In a floor-cleaning robot an upright actuator lifts the squeegee by its steel arm, and a pair of these parts, one on each side of the rod, joins the two. The rod is 20 mm thick and reaches 10 mm below its cross pin, a 6 mm shoulder screw with a 30 mm shoulder; when it lifts, the pin stands 29 mm above the arm's flat top, but at work the pin must be free to move 15 mm down from there, so that the squeegee follows the floor. The actuator can pull with 1,500 N, shared by the pair, in a wet place; 3,000 pieces are needed a year.

The free travel can be had without another moving piece: the pin runs in an upright slot, 6.3 mm wide, whose centres lie 15 mm apart. Lifting, the pin bears on the slot's top; at work it hangs in between. At the bottom of the slot the rod's end still clears the arm by 4 mm.

The 30 mm shoulder has to span the rod and both lugs. At 4 mm each they leave room for play beside the rod.

Each lug takes 750 N. The pin presses on 6 × 4 mm, or 31 MPa. Beside the slot 17.7 mm of the 24 mm width remains, at 11 MPa, and 6.9 mm of steel stands over the pin. Plain S235 is ample. The piece is laser cut, welded on by its square foot and zinc plated with the arm; its head is rounded to 9 mm.

The part in build123d (millimetres):

```python
"""Arm lug, drawn from the side: y is up, and the origin is the pin's centre when it lifts, 29 above the arm's top."""

from math import hypot
from build123d import *

LUG_PLATE = 8
LUG_THICK = 4
LUG_HEAD = 10
ARM_PLATE_Z = 83
ARM_PIN_Z = 120
ARM_SLOT = 15


def holes(d, places):
    with Locations(*places):
        Circle(d / 2, mode=Mode.SUBTRACT)


def slots(d, low, high, places):
    """Upright slots; their centres run from low to high about each place."""
    with Locations(*((x, y + (low + high) / 2) for x, y in places)):
        SlotCenterToCenter(high - low, d, rotation=90, mode=Mode.SUBTRACT)


def contour(points, corner=0, sharp=()):
    """A polygon with rounded corners, but for the sharp ones where it is welded on."""
    with BuildSketch() as shape:
        Polygon(*points, align=None)
        if corner:
            fillet([v for v in shape.vertices() if all(hypot(v.X - x, v.Y - y) > 0.01 for x, y in sharp)], corner)
    return shape.sketch


ARM_TOP = ARM_PLATE_Z + LUG_PLATE
reach = ARM_PIN_Z - ARM_TOP
slot = ARM_SLOT

with BuildPart() as lug:
    with BuildSketch():
        add(contour([(-12, -reach), (12, -reach), (12, LUG_HEAD), (-12, LUG_HEAD)], 9, [(-12, -reach), (12, -reach)]))
        slots(6.3, -slot, 0, [(0, 0)]) if slot else holes(6.3, [(0, 0)])
    extrude(amount=LUG_THICK)

result = lug.part
```
